- Stands still in a gripper's moving cylinder and takes the air's force in both directions; its two faces are also the end stops.
- Datum: the rod's end face. Positive is toward the rod.
- Cylinder: 63 mm bore, 113 mm between its two stop faces, and it must travel 100 mm. With the jaw fully open, one stop face lies at -3 mm. For the first 2.1 mm from that face the bore is wider than 63 mm, and no O-ring seals there.
- Rod: M22 x 1 male thread from 0 to 7 mm, a 20.4 mm neck from there to 10.5 mm, 24.95 mm body behind it. A 3 mm air passage opens in the middle of its end, sealed there by a 5 x 1.5 O-ring. Round the passage a pip, 4.8 mm across, stands out to -1 mm and backs the ring from inside. A second passage, 3 mm wide, opens sideways at 8.75 mm and must reach the rod side.
- Bought seals: two O-rings 58 x 2.5. An acetal support ring, 62.9 outside, 44.6 inside and 2 thick, keeps metal off the bore. It is slit on one side and hinged on the other, so that it opens over the piston.
- 8.3 bar: 2.6 kN onto the rod, 2.2 kN off it.
- 1,000 a year.

113 mm less 100 mm of travel leaves exactly 13 mm of length, and three grooves have to share it. The support ring sits in the middle in a 2.1 mm groove, with a 1 mm land and a 3.1 mm O-ring groove on each side. Of the 2.7 mm left, the front rim gets 1.6 and the back one 1.1: the front cord's middle then lies at least 1.6 + 1.25 = 2.85 mm from the stop face, past the 2.1 mm where the bore is wider. The O-ring floors are 58.8 mm across, which squeezes the 2.5 mm cord to 2.1 in the bore. The metal is 62.4 mm across, so the support ring touches the bore first.

Both faces are dished 0.5 mm inside 54 mm. At a stop only the rim bears, at 2,587 / 768 = 3.4 MPa, and air gets under the rest to start the next stroke. A room of 30 x 2.5 mm in the back lets the rod's side passage breathe.

The rod screws in over 5.5 mm of thread against a floor 3 mm from the front, with a seat for the small O-ring and a 3 mm air hole. The force on this thread reverses at every stroke, so permanent thread locker holds it. Two pin holes in the front then turn piston and rod as one. It is round work, so I turn it from 6061-T6.

CAD program (CadQuery, mm):

```python
"""Piston. Front face on z = 0; the rod screws in from the back, and its end face, the brief's datum, lies on z = 3."""

import cadquery as cq

BORE = 63
M22_FINE = (22, 1, 21)
GLAND = 1.2  # room for a 1.5 cord, squeezed by a fifth
ROD_RING_SEAT = 8.4
PISTON_T, PISTON_D, PISTON_RIM, PISTON_LAND = 13, 62.4, 1.6, 1  # a land lies between each O-ring and the support ring
SEAL_GROOVE, SUPPORT_GROOVE = (58.8, 3.1), (44.5, 2.1)  # floor and width; the support ring bears after 0.1, and keeps the rims 0.2 off the bore
SUPPORT_Z = PISTON_RIM + SEAL_GROOVE[1] + PISTON_LAND
SEAL_Z = (PISTON_RIM, SUPPORT_Z + SUPPORT_GROOVE[1] + PISTON_LAND)
PISTON_DISH_D, PISTON_DISH = 54, 0.5  # in both faces: air gets under them at the stops, where the rims bear
OUTLET_ROOM_D, OUTLET_ROOM_L = 30, 2.5  # in the back, round the rod's outlet
PISTON_FLOOR, THREAD_RELIEF = 3, (22.4, 1.5)
SPANNER_D, SPANNER_DEPTH, SPANNER_R = 5, 5, 16.5
MIDDLE_D = 3

front = cq.Workplane("XY")
floor_plane = cq.Workplane("XY", origin=(0, 0, PISTON_FLOOR))
back = cq.Workplane("XY", origin=(0, 0, PISTON_T))

piston = cq.Workplane("XY").circle(PISTON_D / 2).extrude(PISTON_T)
for (floor, width), z in ((SEAL_GROOVE, SEAL_Z[0]), (SUPPORT_GROOVE, SUPPORT_Z), (SEAL_GROOVE, SEAL_Z[1])):
    piston = piston.cut(cq.Workplane("XY", origin=(0, 0, z)).circle(BORE / 2).circle(floor / 2).extrude(width))

piston = (
    piston
    .cut(front.circle(PISTON_DISH_D / 2).extrude(PISTON_DISH))
    .cut(back.circle(PISTON_DISH_D / 2).extrude(-PISTON_DISH))
    .cut(back.circle(OUTLET_ROOM_D / 2).extrude(-OUTLET_ROOM_L))
    .cut(back.circle(M22_FINE[0] / 2).extrude(PISTON_FLOOR - PISTON_T))
    .cut(floor_plane.circle(THREAD_RELIEF[0] / 2).extrude(THREAD_RELIEF[1]))
    .cut(floor_plane.circle(ROD_RING_SEAT / 2).extrude(-GLAND))
    .cut(back.circle(MIDDLE_D / 2).extrude(-PISTON_T))
    .cut(front.pushPoints([(-SPANNER_R, 0), (SPANNER_R, 0)]).circle(SPANNER_D / 2).extrude(SPANNER_DEPTH))
)

result = piston
```
